- Job: carries the battery of a small balancing robot, between the posts below and those above.
- Datum: the deck's centre, x along the wheel axle, y to the rear.
- Posts: four below and four above at x ±58.5, y ±36.5, joined through the deck by M3 studs. The posts are 4.7 mm hexagons.
- Battery holder: 41 mm (x) by 76 mm (y), on top, centred, with M3 screws at y ±28.
- Two leads run from the holder to a board below, on the left. Their plug, 10.2 x 14.6 mm in section, must pass through with the leads attached.
- The leads reach y = -40.3; in a fall the deck's edge must protect them.
- Room: 90 mm in y.
- Load: 110 g of battery, times ten when set down hard, 11 N.
- Dry rooms, handled by pupils. 5,000 a year.

This is a flat plate with holes, so I laser-cut it from aluminium sheet; no tool is needed. At 125 x 81 mm its edge lies 4 mm outside the post centres and 0.2 mm ahead of the leads. The corners have a 4 mm radius about the post holes, which leaves 2.3 mm of metal round each.

The sheet is 1.52 mm thick. With 11 N in the middle of the 117 mm span, the section through the two holder holes sees 11 x 117 / 4 / 28.6 = 11 MPa, far below what 5052-H32 bears.

All six screw holes are 3.4 mm. The plug's section is 17.8 mm over its corners, so the lead hole is 20 mm. At x = -37 it clears the holder by 6.5 mm. I repeat it at x = +37, so the deck is symmetrical and can't be fitted the wrong way round.

The model, in CadQuery:

```python
"""Middle deck."""

import cadquery as cq

CLEAR = {2: 2.4, 2.5: 2.9, 3: 3.4, 4: 4.5}
SHEET = 1.52  # 0.060 inch
DECK_L, DECK_W, DECK_R = 125, 81, 4
POST_X, POST_Y = 117, 73
LEAD_HOLE_D, LEAD_HOLE_X = 20, 74
HOLDER_BOLT_Y = 56


def corners(x, y):
    return [(i * x / 2, j * y / 2) for i in (-1, 1) for j in (-1, 1)]


def row(ways, pitch):
    return [(k - (ways - 1) / 2) * pitch for k in range(ways)]


CORNER_POSTS = corners(POST_X, POST_Y)
HOLDER_BOLTS = [(0, y) for y in row(2, HOLDER_BOLT_Y)]
LEAD_HOLES = [(x, 0) for x in row(2, LEAD_HOLE_X)]
MIDDLE_HOLES = [(CLEAR[3], CORNER_POSTS + HOLDER_BOLTS), (LEAD_HOLE_D, LEAD_HOLES)]

result = (
    cq.Workplane("XY")
    .box(DECK_L, DECK_W, SHEET, centered=(True, True, False))
    .edges("|Z")
    .fillet(DECK_R)
)
for d, places in MIDDLE_HOLES:
    result = result.cut(
        cq.Workplane("XY").pushPoints(places).circle(d / 2).extrude(SHEET)
    )
```
